Floor of a mobile platform's body, carrying batteries and electrics. x and y are from the platform's middle, in mm.

- It lies on 20 mm wide rails, centred on x = ±195, x = 365, y = ±195 and y = ±365, which take M5 screws anywhere.
- Posts with bearing blocks stand on them: 50 x 20 at (±170, ±195), and 50 x 40 at (±170, ±355).
- Two batteries, 4.4 kg each, cover 151 x 196 in the middle.
- M5 fixings, driven from above with no access below: drivers (±19, ±285), (±125, ±285); fuses and contactor (145, 113), (145, 57), (145, 38), (145, -18), (145, -37), (145, -93), (-137, ±52); battery holders (0, ±118), (±95, ±40); cable clips (±50, ±119), (0, ±178), (140, ±178).
- Controller board: M3 at (225, ±40), (325, ±40), held 10 above the rails' tops.
- Ten a year.

Everything stands on one level, so one flat sheet is enough, and it needs no bends. I cut it by laser from 2.5 mm 5052-H32.

The posts shape the outline. A middle field of 408 x 368 mm rests on the cross rails at x = ±195. Two arms, 286 mm wide, run out between the posts to the side rails and carry the drivers; they pass the posts with 2 mm to spare. A tongue 120 mm wide reaches the front rail and carries the board.

The batteries weigh 87 N. Even if that pressed on one point in the middle of the 370 mm span, the sheet would sag only 1.4 mm.

Nobody can hold a nut underneath, so the 30 M5 fixings get 6.4 mm holes for clinch nuts, and the board's four get 4.2 mm holes for pressed standoffs. Fourteen 5.5 mm holes fix the tray to the rails. The rim is chamfered by 0.3 mm, because cables and hands pass it.

CAD program (build123d, mm):

```python
"""Tray."""

import math
from build123d import *

EDGE_BREAK = 0.3  # chamfer round the tray's rim; the sheet is too large to tumble
M5_CLEAR = 5.5
DECK = 750
EDGE = DECK / 2
SEAM = DECK / 4
TAB = 15
BAR = 20
OUTER = EDGE - BAR / 2
INNER = SEAM + TAB / 2
SHEET = 2.5
TRAY_END, TRAY_SIDE_ARM, TRAY_MIDDLE, TRAY_TONGUE = EDGE - 1, 143, (INNER + BAR / 2 - 1, 184), 60  # arms for the drivers, a tongue for the board
TRAY_SCREW_X, TRAY_SCREW_Y, TONGUE_SCREW_Y = 120, 160, 45
CLINCH_HOLE = 6.4
STANDOFF_D = 4.2
STRAP_SCREW_Y = 118
STOP_SCREW = (95, 40)
DRIVER_AT = (72, 285)
DRIVER_PITCH = 106
FUSE_AT, CONTACTOR_AT, SMALL_FUSES_AT, FUSE_BLOCK_AT = (145, 85), (145, 10), (145, -65), (-145, 0)
UNIT_PITCH = 56
FUSE_BLOCK_PITCH = 104
BOARD_AT = (275, 0)
BOARD_PITCH = (100, 80)
CLIP_REACH = 16
FEED_LANE = 135
WIRE_LANE = 162
FEED_CLIP_X = 50
WIRE_CLIPS_X = (0, 140)
SIDES = (1, -1)


def mirrored(*points):
    """Each point in all four quadrants."""
    return sorted({(sx * x, sy * y) for x, y in points for sx in SIDES for sy in SIDES})


def rim_edges(sheet):
    """The outer edges of both faces of a flat piece."""
    return [edge for face in sheet.faces().filter_by(Plane.XY) for edge in face.outer_wire().edges()]


TRAY_SCREWS = mirrored((TRAY_SCREW_X, OUTER), (TRAY_SCREW_X, INNER), (INNER, TRAY_SCREW_Y)) + [(OUTER, s * TONGUE_SCREW_Y) for s in SIDES]
DRIVER_SCREWS = mirrored(*[(DRIVER_AT[0] + s * DRIVER_PITCH / 2, DRIVER_AT[1]) for s in SIDES])
UNIT_SCREWS = [(x, y + s * UNIT_PITCH / 2) for x, y in (FUSE_AT, CONTACTOR_AT, SMALL_FUSES_AT) for s in SIDES] + [(FUSE_BLOCK_AT[0] + 8, s * FUSE_BLOCK_PITCH / 2) for s in SIDES]
STRAP_SCREWS, STOP_SCREWS = mirrored((0, STRAP_SCREW_Y)), mirrored(STOP_SCREW)
TRAY_CLIPS = [(x, y, -1) for x, y in mirrored((FEED_CLIP_X, FEED_LANE))] + [(x, s * WIRE_LANE, 1) for x in WIRE_CLIPS_X for s in SIDES]  # x, y, and whether the screw lies outward
CLIP_SCREWS = [(x, y + out * math.copysign(CLIP_REACH, y)) for x, y, out in TRAY_CLIPS]
CLINCH_NUTS = DRIVER_SCREWS + UNIT_SCREWS + STRAP_SCREWS + STOP_SCREWS + CLIP_SCREWS
BOARD_HOLES = mirrored((BOARD_PITCH[0] / 2, BOARD_PITCH[1] / 2))
STANDOFFS = [(BOARD_AT[0] + x, BOARD_AT[1] + y) for x, y in BOARD_HOLES]

with BuildPart() as tray:
    with BuildSketch() as flat:
        Rectangle(2 * TRAY_SIDE_ARM, 2 * TRAY_END)
        Rectangle(2 * TRAY_MIDDLE[0], 2 * TRAY_MIDDLE[1])
        Rectangle(TRAY_END, 2 * TRAY_TONGUE, align=(Align.MIN, Align.CENTER))
        fillet(flat.vertices(), 3)
        for places, diameter in ((TRAY_SCREWS, M5_CLEAR), (CLINCH_NUTS, CLINCH_HOLE), (STANDOFFS, STANDOFF_D)):
            with Locations(*places):
                Circle(diameter / 2, mode=Mode.SUBTRACT)
    extrude(amount=SHEET)
    chamfer(rim_edges(tray), EDGE_BREAK)

result = tray.part
```
